Please design the plate that carries the swing pivot of a motor pack. It is fixed for good to the back of a steel channel, 108 long and 41 high, whose upper edge is rounded R4. Measure from the channel's underside and mid-length.

The pivot is an M6 bolt, 51.5 to the left and 58 up. The swinging plate runs 3.5 mm behind the channel's back, with a 0.5 mm shim in between, so the ear has 3 mm to live in. A steel block already sits on the channel's back from 42.5 to 54.5 left, with its top 30 up.

The bolt brings about 530 N along the channel and 90 N square to the plate, reversing with every door movement. A yank at the emergency handle can bring 830 N along the channel. The sill is damp. Quantity: 3,000 a year.

The gap sets the thickness at 3 mm, so this is a flat laser-cut plate of S235, with no bend and no tool. It is 25 wide. At the channel's top edge, 17 mm below the bolt, 830 N gives 45 MPa in the plate's plane, and 90 N across it gives about 41 MPa, so ordinary steel will do. Against the damp it is zinc-plated together with the channel, after welding.

The lower edge follows what is already there. It rests on the steel block at 30 and laps the channel's back down to 27 beside it. That leaves 7 to 10 mm of flat contact below the channel's rounded edge, and the groove along that edge takes the weld bead. Past the channel's end the plate starts at 40. The bolt hole is 6.4, so the pivot can be shifted a little to set the mesh. The plate runs on to 90 at the top.

CAD program (FreeCAD, mm):

```python
"""Pivot ear."""

import math

import FreeCAD as App
import Part
from FreeCAD import Vector

CHANNEL_L = 108
CHANNEL_H = 41
BLOCK_W = 12
BLOCK_H = 22
BLOCK_Y = 48.5
ARM_T = 8
PLATE_T = 3
LAP_Z = 27  # the ear laps the channel's back down to here
EAR_Y, EAR_TOP = (-59, -34), 90
M6_CLEAR = 6.4
SWING_AT = (-51.5, 58)


def outline(corners):
    """A polygon of (x, y) or (x, y, corner radius)."""
    points = [Vector(c[0], c[1], 0) for c in corners]
    ends = []
    for i, corner in enumerate(corners):
        p = points[i]
        if len(corner) == 2:
            ends.append((p, None, p))
            continue
        radius = corner[2]
        back = (points[i - 1] - p).normalize()
        ahead = (points[(i + 1) % len(points)] - p).normalize()
        half = back.getAngle(ahead) / 2
        setback = radius / math.tan(half)
        middle = p + (back + ahead).normalize() * (radius / math.sin(half) - radius)
        ends.append((p + back * setback, middle, p + ahead * setback))

    edges = []
    for i, (start, middle, end) in enumerate(ends):
        edges.append(Part.LineSegment(ends[i - 1][2], start).toShape())
        if middle is not None:
            edges.append(Part.Arc(start, middle, end).toShape())
    return Part.Face(Part.Wire(edges))


near, far = EAR_Y
ear = outline([(far, LAP_Z, 1.5), (far, EAR_TOP, 3), (near, EAR_TOP, 2), (near, CHANNEL_H - 1, 1.5),
               (-CHANNEL_L / 2, CHANNEL_H - 1, 1.5), (-CHANNEL_L / 2, ARM_T + BLOCK_H), (-BLOCK_Y + BLOCK_W / 2 + 0.5, ARM_T + BLOCK_H),
               (-BLOCK_Y + BLOCK_W / 2 + 0.5, LAP_Z, 1.5)]).extrude(Vector(0, 0, PLATE_T))
ear = ear.cut(Part.makeCylinder(M6_CLEAR / 2, PLATE_T + 2, Vector(*SWING_AT, -1)))

result = ear
Part.show(result)
```
